In a small cup gripper, one steel pinion drives two opposed fingers. This part joins a finger to its slide and to the pinion.

- Datum: x = 0 at the slide carriage's middle, y = 0 on the pinion's axis, z = 0 on the carriage's top.
- Pinion: module 1, 18 teeth, 20°, face from z = 0 to 6 mm. It runs from x = -12.6 to 12.6.
- Carriage: M2 threads at x = ±6.5, y = 13 and 25.
- Finger root: 10 x 20 mm, in front, centred on (47, 0), with M3 threads at y = ±5.
- When closed, the opposite finger's part reaches x = 41.1 below y = -8.
- Peak force 67 N along x, on the finger 62 mm in front of this part.
- Low moving mass; steam, and no grease near cups.
- 400 a year.

Pinion, carriage and finger root all meet one flat layer, so rack and bracket are a single 6 mm plate. That is the pinion's face width. It is milled from flat bar, drilled in a jig, and toothed with a rack cutter.

Eleven tooth gaps cover the 25 mm of travel, cut 0.1 mm wide for backlash. Their roots end at y = 10.25, which leaves 1.5 mm to the nearest screw hole.

A leg 10 mm wide, from x = 42 to 52, reaches down to take the finger. It passes the opposite rack with 0.9 mm to spare. The grip twists this leg: 67 x 65 = 4.4 N m gives about 51 MPa of shear, and at most 140 beside a screw hole; 7075-T6 yields in shear at about 290. The alloy is chosen for its teeth, as it is harder than 6061 against a dry steel pinion. A slanted edge takes away material between carriage and leg.

The part in CadQuery (millimetres):

```python
"""Finger rack. Rides on a carriage, whose middle is x = 0, and carries a finger on its leg."""

from math import pi, radians, tan
import cadquery as cq

GUIDE_Y = 19
CARRIAGE_HOLES = (13, 12)
MODULE, TEETH, BACKLASH, RACK_THICK, RACK_GAPS = 1, 18, 0.1, 6, range(-5, 6)
PITCH_R = MODULE * TEETH / 2
RACK_TAIL = 16
RACK_BACK = 28
FINGER_X = 47
FINGER_WIDE = 10
FINGER_HIGH = 20
FINGER_HOLES = (-5, 5)
CLEAR = {2: 2.4, 2.5: 2.9, 3: 3.4, 4: 4.5, 5: 5.5, 6: 6.6, 8: 9}


def outline(points):
    """A polygon plate; a third number at a point is the radius of that corner."""
    plate = cq.Workplane("XY").polyline([p[:2] for p in points]).close().extrude(RACK_THICK)
    for p in points:
        if len(p) > 2:
            corner = cq.selectors.NearestToPointSelector((p[0], p[1], RACK_THICK / 2))
            plate = plate.edges(corner).fillet(p[2])
    return plate


def rack_gaps():
    return [(k + 0.5) * pi * MODULE for k in RACK_GAPS]


def half(height):
    return (pi * MODULE + 2 * BACKLASH) / 4 - (height - PITCH_R) * tan(radians(20))


tip, root = PITCH_R - MODULE, PITCH_R + 1.25 * MODULE
x0, x1, y = FINGER_X - FINGER_WIDE / 2, FINGER_X + FINGER_WIDE / 2, FINGER_HIGH / 2

rack = outline([(-RACK_TAIL, tip), (x0, tip, 4), (x0, -y, 1), (x1, -y, 1), (x1, y + 4, 8), (RACK_TAIL, RACK_BACK, 8), (-RACK_TAIL, RACK_BACK, 3)])

gap = outline([(-half(tip), tip), (half(tip), tip), (half(root), root), (-half(root), root)])
for x in rack_gaps():
    rack = rack.cut(gap.translate((x, 0, 0)))

rack = (
    rack.faces(">Z").workplane(origin=(0, GUIDE_Y, 0))
    .rarray(*CARRIAGE_HOLES, 2, 2)
    .hole(CLEAR[2])
    .faces(">Z").workplane(origin=(FINGER_X, 0, 0))
    .pushPoints([(0, y) for y in FINGER_HOLES])
    .hole(CLEAR[3])
)

result = rack
```
